We need the left flank of a ducted drone behind its middle rotor, including a landing leg. In mm: x from the centre line, y aft of the middle rotor, z above ground.

- Ducts: 292 bore at (192, 0), 305 at (184, 328). Outer edge x 350.
- Body: face at x 140, opening 24.6 × 40.6 (y × z) at y 159, z 142.
- Front flank: joins at y −60 by a wedge 26 long, 19 × 31 tapering to 10 × 25, outer face x 347, top z 143.
- Corner guard: from y 294, hung below z 164. Its 10 × 6 rib runs on; screws from below at (341, 306, 150) and (323, 248, 151).
- Antenna 92 × 24 × 3 and cover 132 × 30 × 2, screws 120 apart along y, facing down at (324, 164, 147).
- Rubber foot: 12 across, at (166, 160.5, 3).

Bumps reach 1.5 m/s and landings 1 m/s at 12.3 kg; blades run 6.5 from the bore. Build 40 yearly.

Beside the middle duct only 350 − 192 − 146 = 12 mm is left for the rail, and that is where a side bump lands. So the rail is solid from the seam to y 45, with no joint in its thinnest place. The wedge is bonded in a closed pocket further forward, where the rail is 16 to 25 mm wide.

Elsewhere the section is hollow with 2 mm walls, and a tapered hollow lightens the leg. Sintered PA12 allows these closed shapes without tooling and passes the antenna's signal. A hollow tongue, 10 mm long, locates the piece on the body and carries the cables. The guard's rib has its own groove and pilot holes.

I estimate 640 N/mm for the rail. At 1.5 m/s it would give 1.5 × √(12.3 / 640,000) = 6.6 mm and touch the blades. Strength sets an earlier limit: about 1 m/s already gives an estimated 41 MPa, near what PA12 bears. The bump target is missed, and I find no cure within x 350. At 1.5 m/s the rail would see 41 × 1.5 = 62 MPa, and it already fills its 12 mm. A metal bar let into it would stiffen it and so raise the blow above 1.5 × √(12.3 × 640,000) = 4,200 N, and I can't show that the 2 mm walls behind it would bear that.

What would cure it is a foam strip 10 mm thick bonded along the rail's outer face, which crushes at about 2 kN. That load grows with the width of the contact, so trials against a post and a flat wall must settle the foam's grade. A bump at 1.5 m/s brings 0.5 × 12.3 × 1.5² = 13.8 J. At 2 kN the rail gives 3.1 mm and takes 3.1 J at about 29 MPa; the foam takes the other 10.7 J in 5.4 mm. With a strip on each flank the drone becomes 720 mm wide. That puts the outer edge at x 360, past the 350 of the brief. The lead engineer must choose: ask the buyer to agree to x 360 and add the strip, or keep x 350 and hold side bumps below 1 m/s, with the bump target still missed. The strip needs no change to this piece's shape.

The model, in CadQuery, keeps to x 350 and has no foam strip:

```python
"""Rear left side."""

import math
import cadquery as cq

LENGTH, WIDTH = 980, 700
FRONT_R, REAR_R = 165, 159  # corners of the outline
WALL = 2
PITCH = 328
CORNER_X, MIDDLE_X = 184, 192
CORNER_BORE, MIDDLE_BORE = 305, 292
FLAT_X, FLAT_Z, FLAT_FRONT, FLAT_REAR = 41, 228, -245, 88  # the flat facet of the spine
NOSE_Z = 202
TAIL_RAMP = [(250, 209), (PITCH, 197), (LENGTH / 2, 157)]  # y, z
EDGE_R, UNDER_R = 3.5, 3  # rounding of the outer edge and of the ducts' outlets
CREST_X, CREST_Y = WIDTH / 2 - EDGE_R, LENGTH / 2 - EDGE_R
WEB_Y = 161  # the webs between the ducts, which carry the legs
STATIONS = (0, 41, 56, 78, 96, 140, 190, 250, 300, 360)
DECK = {
    -490: (210, 205, 201, 193, 186, 175, 167, 157, 149, 141),
    -420: (219, 213, 208, 200, 192, 178, 167, 156, 147, 139),
    -350: (227, 220, 215, 207, 199, 183, 168, 155, 146, 138),
    -290: (233, 225, 220, 212, 205, 188, 170, 155, 147, 140),
    -235: (237, 228, 223, 215, 208, 190, 171, 156, 149, 142),
    -160: (237, 228, 223, 215, 208, 191, 171, 157, 150, 143),
    -80: (237, 228, 223, 216, 209, 193, 175, 161, 152, 144),
    0: (236, 228, 224, 218, 213, 200, 187, 174, 165, 157),
    90: (235, 228, 224, 219, 215, 207, 199, 189, 182, 175),
    160: (229, 222, 219, 216, 213, 207, 201, 192, 186, 181),
    200: (225, 218, 215, 212, 210, 205, 200, 192, 186, 181),
    260: (219, 212, 210, 206, 203, 199, 195, 190, 186, 182),
    328: (209, 205, 202, 197, 190, 185, 182, 180, 179, 180),
    410: (191, 188, 184, 173, 161, 159, 162, 168, 173, 178),
    490: (169, 166, 164, 158, 153, 154, 156, 162, 168, 174),
}
BELLY = {  # inboard of the ducts' outlets
    -490: (113, 113, 113, 123, 131, 136, 139, 129, 118, 110),
    -420: (126, 126, 126, 129, 132, 134, 133, 124, 115, 108),
    -350: (136, 136, 135, 133, 131, 126, 120, 115, 112, 109),
    -290: (123, 123, 122, 120, 118, 115, 112, 112, 113, 113),
    -235: (97, 97, 96, 95, 94, 95, 99, 99, 99, 111),
    -160: (90, 90, 90, 90, 91, 94, 99, 98, 97, 105),
    -80: (88, 88, 88, 88, 89, 94, 99, 99, 101, 107),
    0: (88, 88, 88, 90, 93, 102, 112, 118, 120, 123),
    90: (95, 95, 96, 98, 101, 113, 128, 136, 139, 139),
    160: (95, 95, 95, 95, 95, 106, 131, 138, 141, 142),
    200: (93, 93, 92, 91, 90, 96, 130, 139, 142, 143),
    260: (108, 108, 108, 108, 108, 114, 130, 140, 144, 146),
    328: (123, 123, 123, 123, 124, 127, 132, 139, 145, 148),
    410: (124, 124, 124, 124, 124, 124, 126, 133, 141, 147),
    490: (118, 118, 118, 119, 122, 122, 124, 130, 137, 143),
}
NOSE_CREASE = [(54, -CREST_Y), (52, -456), (40, -420), (24, -377), (17, -PITCH), (25, -283), (FLAT_X, FLAT_FRONT)]
HUMP_CREASE = [(FLAT_X, FLAT_REAR), (46, 112), (51, 136), (54, WEB_Y)]
TAIL_CREASE = [HUMP_CREASE[-1], (52, 198), (41, 238), (25, 282), (17, PITCH), (23, 372), (39, 413), (61, 451), (78, CREST_Y)]
DUCTS = {
    "front": (CORNER_X, -PITCH, CORNER_BORE, (4, 5, 7, 11, 20, 12, 14, 14, 6, 4, 4, 4)),
    "middle": (MIDDLE_X, 0, MIDDLE_BORE, (4, 5, 7, 9, 9, 8, 5, 8, 9, 8, 6, 5)),
    "rear": (CORNER_X, PITCH, CORNER_BORE, (4, 4, 4, 4, 5, 12, 14, 14, 12, 9, 7, 5)),
}
FOOT_H, LEG_TAPER = 3, 7
LEG_ROOT, FOOT_INNER, FOOT_OUTER, LEG_END = 96, 156, 175, 181
LEG_BLEND = [(111, 88), (125, 78), (137, 64), (146, 46), (152, 24)]
SEAM_X = 140
BULKHEAD = 3
SPIGOT = 10
GLUE = 0.3
WEB_SPIGOT, WEB_SPIGOT_Y, WEB_SPIGOT_Z = (24, 40), 159, 142
BUMPER_SEAM, BUMPER_SOLID, TONGUE_L, TONGUE_WALL = -60, (-66, 45), 26, 3
LAP = 24
GUARD_Y = 294
GUARD_FLOAT = 0.8
GUARD_LAPS = [(160, 484), (342.5, 306)]
RIB_T = 6
RIB_W = 10
RIB_WALL = 1
RIB_PLAY = 0.6
RIB_ARC, RIB_SCREWS = (-35, 125), [(160, -30), (158.5, -8.5), (158.5, 98), (160, 120)]  # radii, and degrees round the duct from the aircraft's end toward its side
RIB_EASE, RIB_EASE_SHIFT = 2.5, 3.5  # toward its ends, where it is not bonded, the rib leaves the duct a full wall
RIB_PLANE = (137, 4.5, -2)  # height on the duct's axis, and degrees of rise along x and y
FOOT_X, FOOT_Y = 166, 160.5
SEAL_GAP = 1
PILOT_D = 2.3
BEZEL = (132, 30)
BEZEL_R = 5
BEZEL_PITCH = 120
CAMERA = (108, 24.5, 12.5)
STRIP = (92, 24, 3)
BAY_WAY = (56, 17)
BAY_X = 324
BAY_Y = 164
STRIP_Z = 147


def through(xs, values, x):
    """The value at x on a smooth curve that passes through the given ones and never overshoots them."""
    k = min(max(sum(v <= x for v in xs) - 1, 0), len(xs) - 2)
    rates = [(b - a) / (q - p) for a, b, p, q in zip(values, values[1:], xs, xs[1:])]
    slopes = [rates[0], *(2 * p * q / (p + q) if p * q > 0 else 0 for p, q in zip(rates, rates[1:])), rates[-1]]
    h = xs[k + 1] - xs[k]
    t = (x - xs[k]) / h
    return (1 + 2 * t) * (1 - t) ** 2 * values[k] + t * (1 - t) ** 2 * h * slopes[k] + t * t * (3 - 2 * t) * values[k + 1] + t * t * (t - 1) * h * slopes[k + 1]


def height(lines, x, y):
    return through(list(lines), [through(STATIONS, row, abs(x)) for row in lines.values()], y)


def spine_z(y):
    """Height of the nose ramp, the flat facet and the tail ramp."""
    if y < FLAT_REAR:
        return min(FLAT_Z, FLAT_Z + (y - FLAT_FRONT) * (FLAT_Z - NOSE_Z) / (LENGTH / 2 + FLAT_FRONT))
    return through(*zip((FLAT_REAR, FLAT_Z), *TAIL_RAMP), y)


def top_z(x, y):
    return min(height(DECK, x, y), spine_z(y))


def belly_z(x, y):
    return height(BELLY, x, y)


def leg_drop(x, y):
    """How far the leg reaches below the belly at this point of a web."""
    if abs(y) != WEB_Y or not LEG_ROOT < x < LEG_END:
        return 0
    if x >= FOOT_INNER:
        return (belly_z(x, y) - FOOT_H) * min(1, (LEG_END - x) / (LEG_END - FOOT_OUTER))
    return belly_z(x, y) - through(*zip((LEG_ROOT, belly_z(LEG_ROOT, y)), *LEG_BLEND, (FOOT_INNER, FOOT_H)), x)


def steps(start, end, count):
    return [start + (end - start) * k / count for k in range(count + 1)]


def line(a, b, count):
    return [a, *list(zip(steps(a[0], b[0], count), steps(a[1], b[1], count)))[1:-1], b]


def curve(points):
    return cq.Edge.makeSpline([cq.Vector(*p) for p in points], parameters=list(range(len(points))))


def crests():
    """The outer edge of one side from nose to tail, less its rounding: runs of points for each of the three ducts."""
    def corner(radius, end):
        return [(WIDTH / 2 - radius + (radius - EDGE_R) * math.sin(a), end * (LENGTH / 2 - radius + (radius - EDGE_R) * math.cos(a))) for a in steps(0, math.pi / 2, 6)]

    front, rear = corner(FRONT_R, -1), corner(REAR_R, 1)[::-1]
    side = lambda *ys: [line((CREST_X, a), (CREST_X, b), 5) for a, b in zip(ys, ys[1:])]
    return [[line(NOSE_CREASE[0], front[0], 9), front, *side(front[-1][1], -280, -230, -WEB_Y)], side(-WEB_Y, -95, -45, 45, 95, WEB_Y), [*side(WEB_Y, 230, 280, rear[0][1]), rear, line(rear[-1], TAIL_CREASE[-1], 9)]]


def creases():
    """The edge of the spine from nose to tail, in runs of points."""
    node = (FLAT_X, -WEB_Y)
    return [NOSE_CREASE, line(NOSE_CREASE[-1], node, 4), line(node, HUMP_CREASE[0], 16), HUMP_CREASE, TAIL_CREASE]


def web(start, legs):
    """The middle of a web from the spine to the outer edge, in runs of points."""
    stops = [(x, start[1]) for x in (start[0], LEG_ROOT, FOOT_INNER, FOOT_OUTER, LEG_END, CREST_X)]
    if not legs:
        return [line(start, stops[-1], 12)]
    return [line(a, b, count) for a, b, count in zip(stops, stops[1:], (3, 7, 3, 3, 6))]


def lip(level, reach, radius, inset):
    """(s, z) from a wall at s = 0 round a lip and on along the surface level(s) to s = reach."""
    radius = max((radius ** -4 + (0.75 * reach) ** -4) ** -0.25, inset + 0.6)  # a narrow land takes a smaller lip
    slope = math.atan((level(min(radius + 3, reach)) - level(radius - 3)) / (min(radius + 3, reach) - radius + 3))
    centre = level(radius) - radius / math.cos(slope)
    arc = [(radius - (radius - inset) * math.cos(a), centre + (radius - inset) * math.sin(a)) for a in steps(0, math.pi / 2 - slope, 3)]
    start, off = arc[-1][0], arc[-1][1] - level(arc[-1][0]) + inset
    return arc + [(s, level(s) - inset + off * (reach - s) / (reach - start)) for s in steps(start, reach, 3)[1:]]


def duct_profile(name, x, y, inset):
    """The skin's section from a point of the belly round the duct's wall to the same point of the deck."""
    cx, cy, bore, radii = DUCTS[name]
    far = math.hypot(x - cx, y - cy)
    reach = far - bore / 2
    at = lambda s: (x + (cx - x) * (reach - s) / far, y + (cy - y) * (reach - s) / far)
    radius = through(range(-30, 391, 30), (radii[-1], *radii, *radii[:2]), math.degrees(math.atan2(y - cy, x - cx)) % 360)
    inlet = lip(lambda s: top_z(*at(s)), reach, radius, inset)
    outlet = [(s, -z) for s, z in lip(lambda s: -belly_z(*at(s)), reach, UNDER_R, inset)][::-1]
    drop = 0 if inset else leg_drop(x, y)
    share = drop / (belly_z(x, y) - FOOT_H)
    taper, sole = LEG_TAPER * share ** 2, share ** 4
    foot = [(s + taper * (reach - s) / reach, z - drop + sole * (outlet[0][1] - z) * (k < 4)) for k, (s, z) in enumerate(outlet)]
    foot[4:] = [(s, z + foot[3][1] - outlet[3][1] + drop) for s, z in foot[4:]]
    return [(*at(s), z) for s, z in (*foot, (inset, outlet[-1][1] + 3), *inlet)]


def edge_profile(x, y, inset):
    """The section of the outer edge, from belly to deck."""
    low, high, radius = belly_z(x, y) + inset, top_z(x, y) - inset, FRONT_R if y < 0 else REAR_R
    if inset:
        return [(x, y, low), (x, y, high)]
    out = cq.Vector(*(math.copysign(max(abs(v) - size / 2 + radius, 0), v) for v, size in ((x, WIDTH), (y, LENGTH)))).normalized() * EDGE_R
    turn = [(math.sin(a), EDGE_R * (1 - math.cos(a))) for a in steps(0, math.pi / 2, 3)]
    return [(x + out.x * s, y + out.y * s, low + z) for s, z in turn] + [(x + out.x * s, y + out.y * s, high - z) for s, z in turn[::-1]]


def lofted(runs, bands):
    """Faces lofted through the rings that the profiles' points form, band by band."""
    rings = [cq.Wire.assembleEdges([curve([profile[k] for profile in run]) for run in runs]) for k in range(bands[-1] + 1)]
    return [face for a, b in zip(bands, bands[1:]) for face in cq.Solid.makeLoft(rings[a:b + 1], b - a == 1).Faces()]


def skin(inset=0.0):
    """The airframe as one solid; with an inset, the room inside its wall."""
    back = lambda runs: [run[::-1] for run in runs[::-1]]
    (ahead, abeam, astern), spine = crests(), creases()
    edge = ahead + abeam + astern
    front_web, rear_web = web(spine[2][0], not inset), web(spine[4][0], not inset)
    borders = {"front": spine[:2] + front_web + back(ahead),
               "middle": spine[2:4] + rear_web + back(abeam) + back(front_web),
               "rear": spine[4:] + back(astern) + back(rear_web)}
    left = [face for name, runs in borders.items() for face in lofted([[duct_profile(name, *p, inset) for p in run] for run in runs], (0, 3, 6, 7, 8, 11, 14))]
    across = lambda p: line(p, (-p[0], p[1]), 3)
    outline = [*edge, across(TAIL_CREASE[-1]), *back([[(-x, y) for x, y in run] for run in edge]), across(NOSE_CREASE[0])[::-1]]
    level = lambda p, run: [(p[0], *q[1:]) for q in edge_profile(*run[0], inset)] if run[0][0] == -run[-1][0] else edge_profile(*p, inset)
    rim = lofted([[level(p, run) for p in run] for run in outline], (0, 1) if inset else (0, 3, 4, 7))
    facets = [cq.Face.makeRuledSurface(*(curve([(side * x, y, surface(x, y) - up * inset) for x, y in run]) for side in (1, -1)))
              for run in spine for surface, up in ((top_z, 1), (belly_z, -1))]
    shell = cq.Shell.makeShell([*left, *(face.mirror("YZ") for face in left), *rim, *facets])
    return cq.Solid.makeSolid(shell).fix()


def block(x0, x1, y0, y1, z0=-10, z1=260):
    return cq.Workplane(origin=(x0, y0, z0)).box(x1 - x0, y1 - y0, z1 - z0, centered=False)


def pad(place, size, radius, z0, z1):
    outline = cq.Sketch().rect(*size[:2]).vertices().fillet(radius)
    return cq.Workplane(place).workplane(offset=z0).placeSketch(outline).extrude(z1 - z0)


def grown(size, by):
    return (size[0] + 2 * by, size[1] + 2 * by)


def lap_z(x, y):
    return round((top_z(x, y) + belly_z(x, y)) / 2)


def tongue(play=0):
    """The wedge on the left front side section; with play, its pocket in the rear one. Its outer face bears, the others have a glue line."""
    outer, top = WIDTH / 2 - TONGUE_WALL, round(top_z(CREST_X, BUMPER_SEAM)) - TONGUE_WALL - 1 + play

    def section_at(y, beyond):
        inner = MIDDLE_X + math.sqrt(MIDDLE_BORE ** 2 / 4 - y ** 2) + TONGUE_WALL - play
        low = round(belly_z(CREST_X, y)) + TONGUE_WALL + 1 - play
        return cq.Wire.makePolygon([cq.Vector(x, y + beyond, z) for x, z in ((inner, low), (outer, low), (outer, top), (inner, top))], close=True)

    return cq.Workplane(obj=cq.Solid.makeLoft([section_at(BUMPER_SEAM - 1, 0), section_at(BUMPER_SEAM + TONGUE_L, play)], True))


def round_duct(radius, angle):
    return (CORNER_X + radius * math.sin(math.radians(angle)), PITCH + radius * math.cos(math.radians(angle)))


def rib_plane():
    """The underside of the left guard's rib."""
    z, along_x, along_y = RIB_PLANE
    a, b = math.tan(math.radians(along_x)), math.tan(math.radians(along_y))
    return cq.Plane(origin=(CORNER_X, PITCH, z), xDir=(1, 0, a), normal=(-a, -b, 1))


def rib_screws():
    """Where the rib's screws bear; z points up. At half the rib's thickness they lie over their points of the plan."""
    up = rib_plane().zDir
    middle = rib_plane().origin + up * (RIB_T / 2)
    places = []
    for x, y in [round_duct(*place) for place in RIB_SCREWS]:
        z = middle.z - (up.x * (x - middle.x) + up.y * (y - middle.y)) / up.z
        places.append(cq.Plane(origin=cq.Vector(x, y, z) - up * (RIB_T / 2), normal=up))
    return places


def rib_groove(wall=0):
    """The groove that the rib enters from below; with a wall, the room that its housing takes."""
    by = RIB_PLAY + wall
    inset = RIB_WALL + RIB_PLAY - by
    inner, outer = CORNER_BORE / 2 + inset, CORNER_BORE / 2 + inset + RIB_W + 2 * by
    beyond = math.degrees((by + GUARD_FLOAT) / inner)
    first, middle, last = steps(RIB_ARC[0] - beyond, RIB_ARC[1] + beyond, 2)
    sector = (
        cq.Workplane()
        .moveTo(*round_duct(inner, first))
        .threePointArc(round_duct(inner, middle), round_duct(inner, last))
        .lineTo(*round_duct(outer, last))
        .threePointArc(round_duct(outer, middle), round_duct(outer, first))
        .close()
        .extrude(200)
    )
    ease_place = cq.Plane(origin=(*round_duct(-RIB_EASE_SHIFT, sum(RIB_ARC) / 2), 0), xDir=(-1, -1, 0), normal=(0, 0, 1))
    ease = cq.Workplane(ease_place).circle(inner + RIB_EASE).extrude(200)
    hull = pad("XY", (WIDTH - 2 * inset, LENGTH - 2 * inset), REAR_R - inset, 0, 200)
    below = cq.Workplane(rib_plane()).workplane(offset=-80).rect(500, 500).extrude(80 + RIB_T + wall)
    return sector.cut(ease).intersect(hull).intersect(below)


def side_section():
    """The left wedge between a corner duct and the middle duct, with its leg and its part of the middle duct's rail."""
    bay = cq.Plane(origin=(BAY_X, BAY_Y, STRIP_Z), xDir=(0, 1, 0), normal=(0, 0, 1))
    web_place = cq.Plane(origin=(SEAM_X, WEB_SPIGOT_Y, WEB_SPIGOT_Z), xDir=(0, 1, 0), normal=(-1, 0, 0))
    screws = rib_screws()

    room = (
        cq.Workplane(obj=skin(WALL))
        .intersect(block(SEAM_X + BULKHEAD, WIDTH, BUMPER_SOLID[1], GUARD_Y - 6))
        .cut(pad(bay, grown(BEZEL, WALL + 0.4), BEZEL_R + WALL, -30, WALL))
        .cut(pad(bay, grown(STRIP, WALL + 0.3), 5, 0, STRIP[2] + SEAL_GAP + WALL))
        .cut(cq.Workplane(bay).rect(BEZEL[0], 8).extrude(12))
        .cut(rib_groove(WALL))
        .cut(cq.Workplane(screws[3]).circle(9 / 2).extrude(22))
    )
    leg_room = (
        cq.Workplane("XZ", origin=(FOOT_X, FOOT_Y, 0))
        .polyline([(0, 10), (5, 10), (11, 136), (0, 136)])
        .close()
        .revolve(360, (0, 0, 0), (0, 1, 0))
    )
    room = room.union(leg_room)

    section = (
        cq.Workplane(obj=skin())
        .intersect(block(SEAM_X, WIDTH, BUMPER_SEAM, GUARD_Y + LAP))
        .cut(room)
        .cut(block(300, WIDTH, GUARD_Y - GUARD_FLOAT, 400, 0, lap_z(*GUARD_LAPS[1])))
        .cut(tongue(GLUE))
        .cut(rib_groove())
    )
    for screw in screws[2:]:
        section = section.cut(cq.Workplane(screw).circle(PILOT_D / 2).extrude(20))

    # A hollow tongue, through which the cables pass from section to section
    section = (
        section
        .union(pad(web_place, WEB_SPIGOT, 5, -2, SPIGOT))
        .cut(pad(web_place, grown(WEB_SPIGOT, -2.5), 3, -BULKHEAD - 3, SPIGOT))
    )

    # Recess for a cover, pocket for the unit and its pad, way for its plug and pilots for two screws
    return (
        section
        .cut(pad(bay, grown(BEZEL, 0.4), BEZEL_R + 0.4, -30, 0))
        .cut(pad(bay, grown(STRIP, 0.3), 3, 0, STRIP[2] + SEAL_GAP))
        .cut(pad(bay, BAY_WAY, 4, 0, CAMERA[2] + SEAL_GAP + WALL + 1))
        .cut(cq.Workplane(bay).pushPoints([(-BEZEL_PITCH / 2, 0), (BEZEL_PITCH / 2, 0)]).circle(PILOT_D / 2).extrude(10))
    )


result = side_section()
```
